On the floor inside a drone's belly a flat slider holds one end of the cargo box by two studs at x = ±90, y = 150 mm from a central cam; the studs have 6 mm necks and 14 mm heads, 13 mm across underneath, and each may pull with 103 N. The slider runs on a plastic bed with 15.5 mm holes round the studs, through a guide at y = 42 to 58 with a way 12.6 wide and 3.3 mm high, and through a tail guide at y = 194 to 203 with a way 3.6 mm wide; a spring of 4.6 mm bore, 28 mm long when fitted, pushes it inward from the tail guide. The cam reaches y = 10.5 when shut and 18 when open, a hand pin at (-50, 196), held by an M3 screw, may draw the slider 8 mm along a slot in the floor, 7.5 mm wide from y = 192 to 208, which the slider must keep covered, both ends of the stroke need stops, and 300 are needed a year.

Everything happens in one plane, so the slider is a flat T, laser cut from 3 mm 7075 and anodised to run on plastic.

The crossbar is 204 x 13 mm. Shut, its edge lies 0.2 mm from the studs' necks and 3.3 mm under their heads. A 7 mm stroke carries it 3.2 mm clear of the heads' full 14 mm. Over each bed hole it spans about 14 mm: 103 x 14 / 4 = 360 N mm. Only the first 4.5 mm of its width lies over the hole; if that strip bent alone, it would see 360 / (4.5 x 3 x 3 / 6) = 53 MPa, little for 7075.

The stem is 27 mm wide, with a 12 mm waist from y = 34 to 58. The waist's shoulders meet the guide at both ends of the 8 mm stroke, so no separate stops are needed. The foot ends at y = 11, leaving the cam 0.5 mm free when shut. The tail is 3 mm square, 4.2 mm over its corners, and fits inside the spring. A lobe on the crossbar, 14 mm wide and reaching y = 211, carries the hand pin and covers its slot.

The model, in CadQuery:

```python
"""Latch slider. A T: the cam bears on its foot, its waist runs between stops, its crossbar passes under two studs, its tail carries the spring."""

import cadquery as cq

STUD_AT = (90, 150)
STUD_NECK = 6
LATCH_TRAVEL = 7
SLIDER_T = 3
CAM_GAP, OVERTRAVEL = 0.5, 1  # the cam is clear of a shut slider, and never drives it onto its open stop
SLIDER_TRAVEL = LATCH_TRAVEL + OVERTRAVEL
STEM_W, WAIST_W, TAIL_W = 27, 12, 3
CROSSBAR_Y = STUD_AT[1] + STUD_NECK / 2 + 0.2
CROSSBAR_W, CROSSBAR_L = 13, 204
SPRING_Y = CROSSBAR_Y + CROSSBAR_W
SPRING_L = 28
RELEASE_AT = (-50, 196)
RELEASE_W = 14
RELEASE_END = 211
STEM_GUIDE_Y = 50
STEM_GUIDE_L = 16
TAIL_GUIDE_L = 9
TAIL_GUIDE_Y = SPRING_Y + SPRING_L + TAIL_GUIDE_L / 2
HORN_D = 20
CAM_R = HORN_D / 2 + 0.5

waist = (STEM_GUIDE_Y - STEM_GUIDE_L / 2 - SLIDER_TRAVEL, STEM_GUIDE_Y + STEM_GUIDE_L / 2)
half = [(STEM_W / 2, CAM_R + CAM_GAP), (STEM_W / 2, waist[0]), (WAIST_W / 2, waist[0]), (WAIST_W / 2, waist[1]), (STEM_W / 2, waist[1]),
        (STEM_W / 2, CROSSBAR_Y - 10), (STEM_W / 2 + 10, CROSSBAR_Y), (CROSSBAR_L / 2, CROSSBAR_Y), (CROSSBAR_L / 2, SPRING_Y),
        (TAIL_W / 2, SPRING_Y), (TAIL_W / 2, TAIL_GUIDE_Y + TAIL_GUIDE_L / 2 - OVERTRAVEL)]
slider = (
    cq.Workplane("XY")
    .polyline(half + [(-x, y) for x, y in reversed(half)])
    .close()
    .extrude(SLIDER_T)
    .edges("|Z")
    .filter(lambda e: abs(e.Center().x) > STUD_AT[0] or e.Center().y < CAM_R + 1)
    .fillet(2)
)
slot = (
    cq.Workplane("XY")
    .center(0, (waist[1] + CROSSBAR_Y) / 2)
    .slot2D(CROSSBAR_Y - waist[1] - 12, STEM_W - 10, 90)
    .extrude(SLIDER_T)
)
# carries the release pin and covers its slot
release = (
    cq.Workplane("XY")
    .center(RELEASE_AT[0], (CROSSBAR_Y + RELEASE_END) / 2)
    .rect(RELEASE_W, RELEASE_END - CROSSBAR_Y)
    .extrude(SLIDER_T)
    .edges("|Z")
    .fillet(5)
)
pin_hole = cq.Workplane("XY").center(*RELEASE_AT).circle(3.2 / 2).extrude(SLIDER_T)

result = slider.cut(slot).union(release).cut(pin_hole)
```
